This is the foot plate of a talking figure, 620 mm tall, that stands free on a table indoors. Positions count from the centre of its upper face, with y to the rear.

- A plug 56 mm across stands on the centre. Its M8 thread, 23 mm deep, opens downward onto the plate.
- A cable box stands on top. Its two lugs are 3 mm thick, with 3.4 mm holes at x = ±43, y = 62.
- Four rubber feet, 20 mm across and 5 mm high, are bonded underneath on a radius of 108 mm, 90° apart. Nothing else may touch the table.
- The figure above weighs 3.1 kg. Its centre of mass is at most 500 mm above the table and 30 mm off centre.
- The whole must stay standing on a table tilted by 10°.
- The footing is at most 300 mm across.
- 100 are needed a year.

The plate's weight keeps the figure upright, so I choose steel. A disc of 250 x 8 mm weighs 3.1 kg and brings the common centre of mass down to 255 mm. At 10° that shifts 45 mm, plus 15 mm for the offset, which makes 60. The line between two feet is 108 × cos 45° = 76 mm out. A plate of 4 mm would reach 79 mm and tip.

The disc is laser-cut, drilled, deburred and powder-coated. The centre hole is 9 mm, with a countersink of 18.4 mm from below, so that the M8 screw's head stays clear of the table. Two M3 threads go right through for the box. An M3 x 8 screw has 5 mm of thread left under a 3 mm lug, so no nuts are needed underneath.

CAD program (CadQuery, mm):

```python
"""Base. Its underside lies on z = 0, its upper face on z = 8."""

import cadquery as cq

SIDES = (1, -1)

BASE_D = 250
BASE_T = 8
BOX_Y = 62
BOX_SCREW_X = 43
BASE_HOLES = [(s * BOX_SCREW_X, BOX_Y) for s in SIDES]

result = (
    cq.Workplane("XY")
    .circle(BASE_D / 2)
    .extrude(BASE_T)
    .faces(">Z")
    .workplane()
    .pushPoints(BASE_HOLES)
    .hole(3)
    .faces("<Z")
    .workplane()
    .cskHole(9, 18.4, 90)
)
```
